This is the rear wall of a small wash station that lifts off a machine's deck. The machine has eight such stations, with rear walls 55.5, 118 or 243 mm wide; together they need 240 a year, and 30 of those are this one, 55.5 mm wide.

All sizes are from the middle of the station's footprint, on the deck, with x to the rear.
- It drops over a 6 mm deck pin at x 239, y 10, standing 8 mm high. Another pin, 472 mm further forward, already locates the station closely.
- Side plates at y ±27.75 are each held by an M3 screw at x 240, z 7.
- The station's top plate lies on it at z 130 and ends at x 247, as do the side plates.
- Two 3 mm solvent tubes enter at y ±8, z 30, in 7 mm bushings.
- Expect solvent splashes.

The wall has little to carry: it closes the station, supports the top plate's rear edge and steadies the station on its second pin. With 240 rear walls a year in three widths, one extruded section is cheaper than milling each from plate. This piece is a short end of it in 6063-T6, faced to 55.5 mm.

The section is an L: a 4 mm wall, 130 mm high, on a foot 15 mm deep and 13 mm high. The foot is there for the holes. A 4 mm wall could take neither the 6 mm pin nor an M3 thread in its end.

The pin's hole is 6.3 mm. The front pin already fixes the station, so this one must forgive 0.15 mm of error either way over the 472 mm between them; a close fit at both ends could jam. A 0.5 mm lead-in helps it on. Two 7 mm holes in the wall take the tubes' bushings.

The model, in build123d:

```python
"""Narrow bay back."""

import math
from functools import cache
from typing import NamedTuple
from build123d import *

UP = (0, 0, 1)
FAR = (0, 1, 0)
CUT = Mode.SUBTRACT
PITCH = {3: 0.5, 4: 0.7, 5: 0.8, 6: 1.0, 8: 1.25, 12: 1.75}


class Screws(NamedTuple):
    """A pattern of like screws: where their heads bear, the way they point, and the thickness that they clamp."""

    kind: str
    d: int
    length: int
    grip: float
    way: tuple
    seats: list

    def mirrored(self, side=-1, about=0):
        if side > 0:
            return self
        return self._replace(way=(self.way[0], -self.way[1], self.way[2]), seats=[(x, 2 * about - y, z) for x, y, z in self.seats])

    def moved(self, dx=0, dy=0, dz=0):
        return self._replace(seats=[(x + dx, y + dy, z + dz) for x, y, z in self.seats])

    def planes(self):
        return [Plane(seat, z_dir=self.way) for seat in self.seats]


def pm(size, middle=0):
    return (middle - size, middle + size)


def grid(xs, ys, zs):
    xs, ys, zs = (v if isinstance(v, (list, tuple)) else [v] for v in (xs, ys, zs))
    return [(x, y, z) for x in xs for y in ys for z in zs]


TUBE_BUSH = 7
BAY_L = 494
BAY_H = 140
SLOT_PITCH = 62.5
SIDE_T = 3
BAY_TOP_T = 10
BAY_WALL = 4
BAY_PINS = (-233, 239)
BAY_PIN_Y = 10
BAY_FRONT_PORTS, BAY_BACK_PORTS = [(-240, 7), (-229, 133)], [(240, 7)]
BAY_SCREWS = Screws("Flat", 3, 8, SIDE_T, FAR, [(x, 0, z) for x, z in BAY_FRONT_PORTS + BAY_BACK_PORTS] + grid((-91, 107, 226), 0, BAY_H - BAY_TOP_T / 2))
WASH_INLETS = [(y, 30) for y in pm(8)]


def outline(points):
    """A face through corners (u, v) or (u, v, radius)."""
    if sum(a[0] * b[1] - b[0] * a[1] for a, b in zip(points, points[1:] + points[:1])) < 0:
        points = points[::-1]
    spots, ends, edges = [Vector(p[0], p[1]) for p in points], [], []
    for i, (corner, spot) in enumerate(zip(points, spots)):
        radius = corner[2] if len(corner) > 2 else 0
        back, on = (spots[i - 1] - spot).normalized(), (spots[(i + 1) % len(spots)] - spot).normalized()
        half = math.radians(back.get_angle(on)) / 2
        reach = radius / math.tan(half)
        ends.append((spot + back * reach, spot + on * reach))
        if radius:
            edges.append(Edge.make_three_point_arc(ends[-1][0], spot + (back + on).normalized() * (radius / math.sin(half) - radius), ends[-1][1]))
    edges += [Edge.make_line(a[1], b[0]) for a, b in zip(ends, ends[1:] + ends[:1]) if (a[1] - b[0]).length > 1e-6]
    face = Face(Wire(edges))
    return face if face.normal_at().Z > 0 else -face


def across(y):
    """The sketch plane (x, z) at y; extrude by a negative amount toward +y."""
    return Plane.XZ.offset(-y)


def prism(face, axis, span, mode=Mode.ADD):
    """A face in (y, z), (x, z) or (x, y), extruded over a span of the remaining axis."""
    plane = {"X": Plane.YZ.offset(min(span)), "Y": across(max(span)), "Z": Plane.XY.offset(min(span))}[axis]
    extrude(plane * face, abs(span[1] - span[0]), dir=plane.z_dir, mode=mode)


def rods(axis, places, d, span, mode=Mode.ADD):
    extrusions = [Pos(*place) * Face(Wire.make_circle(d / 2)) for place in places]
    prism(Compound(extrusions), axis, span, mode)


def holes(axis, places, d, span):
    rods(axis, places, d, span, CUT)


def spun(points):
    """A solid of revolution about z through (radius, z)."""
    return Solid.revolve(Plane.XZ * outline(points), 360, Axis.Z)


def bore(planes, points):
    tool = spun(points)
    add([plane.location * tool for plane in planes], mode=CUT)


def lead_ins(places, way, d, size=0.5):
    """Chamfers at the mouths of bores that run that way."""
    bore([Plane(place, z_dir=way) for place in places], [(0, 0), (d / 2 + size, 0), (d / 2, size), (0, size)])


def threaded(planes, d, depth, start=0, through=False):
    """Tapped holes, drawn at the major diameter; a blind one is drilled three pitches deeper."""
    r, core, drilled = d / 2, (d - PITCH[d]) / 2, depth + 3 * PITCH[d]
    floor = [(0, depth)] if through else [(core, depth), (core, drilled), (0, drilled + 0.6 * core)]
    bore(planes, [(0, start), (r, start), (r, depth)] + floor)


def tapped(*patterns, through=0):
    """The tapped holes of a pattern; through: the wall that they pass right through."""
    for s in patterns:
        threaded(s.planes(), s.d, s.grip + through if through else s.length + 2 * PITCH[s.d], s.grip, bool(through))


def inner(slots):
    """Half the width between a bay's side plates."""
    return (slots * SLOT_PITCH - 1) / 2 - SIDE_T


def from_sides(s, slots):
    near = s.moved(dy=-inner(slots) - SIDE_T)
    return near, near.mirrored()


@cache
def bay_back_section():
    x = BAY_L / 2
    return outline([(x, 0), (x, BAY_H - BAY_TOP_T), (x - BAY_WALL, BAY_H - BAY_TOP_T), (x - BAY_WALL, 13, 2), (x - 15, 13), (x - 15, 0)])


slots = 1
ports = WASH_INLETS

with BuildPart() as back:
    prism(bay_back_section(), "Y", pm(inner(slots)))
    tapped(*from_sides(BAY_SCREWS._replace(seats=BAY_SCREWS.seats[2:3]), slots))
    holes("Z", [(BAY_PINS[1], BAY_PIN_Y)], 6.3, (0, 13))
    lead_ins([(BAY_PINS[1], BAY_PIN_Y, 0)], UP, 6.3)
    if ports:
        holes("X", ports, TUBE_BUSH, pm(6, BAY_L / 2))

result = back.part
```
